A rover's two rear legs hang on a beam that rocks about a central pivot. A second bar, above the beam and parallel to it, keeps the legs upright as the beam swings 30° each way. Design that bar.

- It turns on three 10 mm pins in one line: one fixed in the middle and one on each leg, 356 mm to either side.
- Each pin carries a flanged bush, 12 mm outside and 9 mm long, with a flange 18 mm across and 1 mm thick and a radius of up to 1 mm under it.
- Room along each pin, for bar and flange together: 11.5 mm.
- The beam's round hub, 25 mm in radius, turns 36 mm below the middle pin and overlaps the bar along the pins.
- Each leg pushes or pulls up to 7.3 kN along the bar.
- Wet sand and dust; bare hands near it.
- Two a year.

Compression decides this bar. Between pins it is a strut 356 mm long. A section 9 mm high and 10 mm thick in steel buckles at π² × 193,000 × 607 / 356² = 9.1 kN, against 7.3 kN. The same section in aluminium would go at about 3.3 kN. I choose stainless 304, as it needs no coat against wet sand.

The 10 mm thickness and the 1 mm flange leave 0.5 mm of play in the room along the pin. The eyes are 20 mm across, so the middle one passes 1 mm over the beam's hub. Beside the 12 mm seat, 79 mm² remain, which carry 92 MPa.

The outline is laser-cut. The three seats are then reamed in one jig, because their spacing keeps the legs upright. Each has a 1 mm chamfer on one face, so the bush's flange lies flat. Fillets of 8 mm lead the bar into the eyes.

The laser leaves sharp edges, and they can cut a bare hand. So the outline is chamfered by 0.3 mm on both faces, all round, before the bushes go in. Each eye keeps a flat 19.4 mm across for the 18 mm flange, and the bar still buckles at 9.1 kN.

CAD program (FreeCAD, mm):

```python
"""Rear link."""

import math
import FreeCAD as App
import Part
from FreeCAD import Vector

EDGE_BREAK = 0.3  # cut edges that a hand meets are chamfered by so much
BOGIE_X = 356
LINK_T = 10
LINK_H = 9
LINK_EYE = 18
SHOULDER_D = 10
LINK_BUSH = (SHOULDER_D, 12, 9, 18)


def holes(d, starts, depth):
    """Holes of one size and depth."""
    return [Part.makeCylinder(d / 2, depth, start) for start in starts]


def bush_wall(bush):
    """A flanged bush's wall, which is also the largest radius under its flange (ISO 3547-1)."""
    return (bush[1] - bush[0]) / 2


def bush_mouths(bush, starts):
    """The chamfers that clear that radius at the mouths of its seats."""
    r, size = bush[1] / 2, bush_wall(bush)
    return [Part.makeCone(r + size, r, size, start) for start in starts]


def link_outline(arm):
    """A bar with three round eyes, filleted where the eyes meet the bar."""
    r, fillet, half = LINK_EYE / 2 + 1, 8, LINK_H / 2

    # one fillet, seen from the centre of its eye
    cy = half + fillet
    cx = math.sqrt((r + fillet) ** 2 - cy ** 2)
    centre = Vector(cx, cy, 0)
    on_eye = centre * (r / (r + fillet))
    on_bar = Vector(cx, half, 0)
    inward = (on_eye - centre) + (on_bar - centre)
    inward.normalize()
    middle = centre + inward * fillet

    edges = []
    for side in (1, -1):
        for x, way in ((-arm, 1), (0, -1), (0, 1), (arm, -1)):
            points = [Vector(x + way * p.x, side * p.y, 0) for p in (on_eye, middle, on_bar)]
            edges.append(Part.Arc(*points).toShape())
        edges.append(Part.Arc(Vector(-on_eye.x, side * on_eye.y, 0),
                              Vector(0, side * r, 0),
                              Vector(on_eye.x, side * on_eye.y, 0)).toShape())
        for way in (1, -1):
            edges.append(Part.LineSegment(Vector(way * cx, side * half, 0),
                                          Vector(way * (arm - cx), side * half, 0)).toShape())
    for way in (1, -1):
        edges.append(Part.Arc(Vector(way * (arm - on_eye.x), on_eye.y, 0),
                              Vector(way * (arm + r), 0, 0),
                              Vector(way * (arm - on_eye.x), -on_eye.y, 0)).toShape())
    return Part.Wire(Part.sortEdges(edges)[0])


def make_link(arm):
    link = Part.Face(link_outline(arm)).extrude(Vector(0, 0, LINK_T))
    for z in (0, LINK_T):  # the outline's edges, below and above
        link = link.makeChamfer(EDGE_BREAK, [e for e in link.Edges if abs(e.CenterOfMass.z - z) < 0.01])
    eyes = [Vector(x, 0, 0) for x in (-arm, 0, arm)]
    for tool in holes(LINK_BUSH[1], eyes, LINK_T) + bush_mouths(LINK_BUSH, eyes):
        link = link.cut(tool)
    return link


result = make_link(BOGIE_X)
Part.show(result)
```
